The wrist band of a sensor glove has raw edges at its mouth and at the slit where it opens. The upper edge of the slit is handled each time that the glove is put on. This part finishes both.

- The band is 1.5 mm neoprene, 37 mm long and 65 mm wide at its mouth, flat above and below. Both its sides are rolls of 22.5 mm radius. The little-finger one leans outward by 20 degrees, so the band widens toward the hand. Angles count round that roll from the band's flat top.
- The slit lies between 90 and 96 degrees.
- A patch of hook tape sits on the band. It begins 6 mm from the mouth and ends at 58 degrees. Nothing may cover it.
- A closing tab passes over the slit, with its underside 2 mm above the band.
- The slit must still open fully.
- Quantity: 10 a year.

One piece of fabric runs along both edges, so there is no joint at the corner where fingers pull. It is 1 mm thick, and the 0.3 mm thread round its edge adds up to 0.6 mm where it crosses itself, which leaves 0.4 mm under the tab.

Along the mouth it is 5 mm wide and stops 1 mm short of the hook tape. At the slit a leg runs the whole length of the band along the upper edge, from 60 to 90 degrees. That is 12 mm wide at this radius, and it stays 2 degrees, or 0.8 mm, clear of the hooks. The lower edge of the slit stays plain.

It is laser cut flat and rolled together with the band. The strip is interrupted at the slit, so the band opens as before.

The fabric lies on the outside only and ends flush with the band, so alone it would leave the cut edges bare, 1.5 mm of band and 1 mm of fabric. The mouth and the upper edge of the slit are therefore overcast through fabric and band, with stitches 4 mm deep. At the mouth these stay within the 5 mm of fabric and 2 mm clear of the hook tape. They are sewn while both pieces lie flat, before the band is sewn to the glove. At the slit they pass round the upper edge alone, so it still opens fully.

The model, in build123d:

```python
"""Cuff binding. Round the mouth of the cuff, and on along the upper edge of the vent.

The cuff is the wrist band and the vent its slit. x runs toward the fingers, with the mouth at x = -74;
y runs toward the thumb, and the band's flat top is at z = -2.5.
"""

import functools
import math
from build123d import *

FAR = 300
CLOTH = 1
CUFF_FROM, CUFF_TO = -74, -37
CUFF_TOP, CUFF_R = -2.5, 22.5
CUFF_THUMB_SIDE, CUFF_LITTLE_SIDE, CUFF_FLARE = 32, -33, 20
BINDING_WIDTH, BINDING_WRAP = 5, 30
VENT_WRAP, VENT_GAP = 90, 6  # degrees; under the tab, the vent parts cuff and binding
TAB_AT = -53


def within(xs, ys=(-FAR, FAR), zs=(-FAR, FAR)):
    """The block between three pairs of cuts."""
    return Solid.make_box(xs[1] - xs[0], ys[1] - ys[0], zs[1] - zs[0], Plane((xs[0], ys[0], zs[0])))


@functools.cache
def wrist(out):
    """Flat above and below, round at the sides, flaring toward the little finger."""
    r, lean = CUFF_R + out, math.cos(math.radians(CUFF_FLARE))
    near = CUFF_THUMB_SIDE - CUFF_R
    with BuildPart() as part:
        for x in (CUFF_FROM - 5, CUFF_TO + 5):
            far = roll_line(x)
            with BuildSketch(Plane.YZ.offset(x).shift_origin((x, 0, CUFF_TOP - CUFF_R))):
                with BuildLine():
                    Line((far, r), (near, r))
                    ThreePointArc((near, r), (near + r, 0), (near, -r))
                    Line((near, -r), (far, -r))
                    EllipticalCenterArc((far, 0), r / lean, r, start_angle=90, arc_size=180)
                make_face()
        loft(ruled=True)
    return part.part


def roll_line(x):
    """The y at which the cuff's flat top rolls over toward the little finger."""
    flare = math.radians(CUFF_FLARE)
    return CUFF_LITTLE_SIDE + CUFF_R / math.cos(flare) - (x - CUFF_FROM) * math.tan(flare)


def roll_frame(x, wrap=0):
    """On the cuff, so many degrees round its little-finger side."""
    return Location((x, roll_line(x), CUFF_TOP - CUFF_R), (0, 0, -CUFF_FLARE)) * Rot(wrap, 0, 0) * Pos(0, 0, CUFF_R)


def skin(form, inner, outer, keep, *away):
    """The cloth between two sizes of one last, as far as it lies in keep and in none of away."""
    with BuildPart() as part:
        add(form(outer))
        add(keep, mode=Mode.INTERSECT)
        add(form(inner), mode=Mode.SUBTRACT)
        for cut in away:
            add(cut, mode=Mode.SUBTRACT)
    return part.part


def rolled(width, lift, thick, wrap, reach=0):
    """A band on the cuff: flat for reach, then round the little-finger side through wrap degrees."""
    with BuildPart() as part:
        with BuildSketch(Plane.XZ):
            with Locations((0, lift + thick / 2)):
                Rectangle(width, thick)
        revolve(axis=Axis((0, 0, -CUFF_R), (1, 0, 0)), revolution_arc=wrap)
        if reach:
            add(within((-width / 2, width / 2), (0, reach), (lift, lift + thick)))
    return part.part


def sector(start, wrap):
    """All of the cuff's little-finger side from start degrees on, through wrap."""
    return roll_frame(TAB_AT, start) * rolled(FAR, -CUFF_R / 2, CUFF_R, wrap)


bare = within((CUFF_FROM + BINDING_WIDTH, FAR)) - sector(VENT_WRAP - BINDING_WRAP, BINDING_WRAP + VENT_GAP)

# Mouth and upper edge of the vent are overcast through binding and cuff, 4 mm deep; the thread isn't drawn
result = skin(wrist, 0, CLOTH, within((CUFF_FROM, CUFF_TO)), bare, sector(VENT_WRAP, VENT_GAP))
```
